- Keeps a sprocket nut from unscrewing on a motorcycle's gearbox shaft.
- Datum: the sprocket hub's outer face, on which it lies.
- Shaft spline: 30 teeth, module 0.8, 25° flanks, 24.8 mm over the tips; it ends 1.0 mm above the datum.
- Nut: M20 x 1.5, 27 mm across flats, 10 mm high. It may stop at any angle, and must clamp the hub without touching the spline's end.
- Locked after tightening, with hand tools, and replaced whenever the nut is undone.
- Rain, road salt and vibration.
- 40,000 a year, plus spares.

The lock must hold the nut at whatever angle it stops. The washer is keyed to the shaft by its splined hole, and starts as a flat disc. After tightening, its rim is folded up against two opposite flats, so no position has to be hit.

Folding calls for soft sheet: DC01, 1.6 mm thick, blanked, broached and zinc plated. At that thickness the nut bears 0.6 mm beyond the spline's end and clamps the hub.

The disc is 40 mm across. Each of the two sides is folded in a straight line, 1 mm outside a flat of the nut: a chisel lifts the edge, and pliers close it. Folded, the sides stand 7.3 mm high and lean in by 9°. Their inside narrows to 27.3 mm across flats at the top, within 0.15 mm of the nut on each side. A rim folded against all six flats is beyond hand tools: the edge of the disc would have to shrink from 126 mm round to 100 mm, and the sheet would buckle at the corners.

CAD program (FreeCAD, mm):

```python
"""Lock washer. Its rim is folded up against two opposite flats of the nut."""

from math import acos, cos, degrees, pi, radians, sin, tan
import FreeCAD as App
import Part
from FreeCAD import Vector


def polar(radius, angle):
    return radius * cos(radians(angle)), radius * sin(radians(angle))


ADDENDUM = 0.9
END_SPLINE = (0.8, 30, -0.4, 25)  # module, count, shift, angle
BACKLASH, SPLINE_PLAY = 0.1, 0.07
LOCK_WASHER = 1.6
DISC_R = 20
FOLD_LINE = 14.5  # from the axis, 1 mm outside the nut's flat
LEAN = 9  # of the folded sides, toward the nut
NUT_TURN = 11


def tip_radius(teeth):
    module, count, shift, _ = teeth
    return module * (count / 2 + shift + ADDENDUM)


def half_gap(teeth, r):
    """Half the angle between two involute flanks at radius r."""
    module, count, shift, angle = teeth
    pitch_r, alpha = module * count / 2, radians(angle)
    roll = acos(pitch_r * cos(alpha) / r)
    at_pitch = (module * (pi / 2 - 2 * shift * tan(alpha)) + BACKLASH) / 2 / pitch_r
    return degrees(at_pitch + tan(roll) - roll - tan(alpha) + alpha)


def spline_bore(teeth):
    return tip_radius(teeth) - 1.5 * teeth[0]


def spline_hole(teeth):
    """The corners of the broached hole that slides on a spline; its flanks are straight"""
    module, count, _, _ = teeth
    half = [(r, half_gap(teeth, r) - degrees(SPLINE_PLAY / r)) for r in (spline_bore(teeth), tip_radius(teeth) + 0.1 * module)]
    corners = [(r, -angle) for r, angle in half[::-1]] + half
    return [polar(r, angle + k * 360 / count) for k in range(count) for r, angle in corners]


def broached(teeth):
    points = [Vector(x, y, -40) for x, y in spline_hole(teeth)]
    return Part.Face(Part.makePolygon(points + points[:1])).extrude(Vector(0, 0, 80))


def segment(start, middle, end):
    """The face between an arc through three points and its chord"""
    return Part.Face(Part.Wire([Part.Arc(start, middle, end).toShape(), Part.makeLine(end, start)]))


def folded_disc():
    """A round disc with two opposite sides folded up, each about a straight line on its upper face"""
    end = (DISC_R**2 - FOLD_LINE**2) ** 0.5
    strip = Part.makeBox(2 * FOLD_LINE, 2 * DISC_R + 2, 10, Vector(-FOLD_LINE, -DISC_R - 1, -5))
    flat = Part.makeCylinder(DISC_R, LOCK_WASHER).common(strip)

    side = segment(Vector(FOLD_LINE, -end, 0), Vector(DISC_R, 0, 0), Vector(FOLD_LINE, end, 0))
    side = side.extrude(Vector(0, 0, LOCK_WASHER))
    side = side.rotated(Vector(FOLD_LINE, 0, LOCK_WASHER), Vector(0, -1, 0), 90 + LEAN)

    centre = Vector(FOLD_LINE, -end, LOCK_WASHER)
    start, middle, stop = [
        centre + Vector(x, 0, z)
        for x, z in (polar(LOCK_WASHER, angle) for angle in (-90, (LEAN - 90) / 2, LEAN))
    ]
    outline = Part.Wire([
        Part.makeLine(centre, start),
        Part.Arc(start, middle, stop).toShape(),
        Part.makeLine(stop, centre),
    ])
    bend = Part.Face(outline).extrude(Vector(0, 2 * end, 0))

    folded = side.fuse(bend)
    opposite = folded.rotated(Vector(0, 0, 0), Vector(0, 0, 1), 180)
    return flat.fuse(folded).fuse(opposite).removeSplitter()


washer = (
    folded_disc()
    .rotated(Vector(0, 0, 0), Vector(0, 0, 1), NUT_TURN + 30)  # the nut's flats lie 30 degrees from its corners
    .cut(broached(END_SPLINE))
)

result = washer
Part.show(result)
```
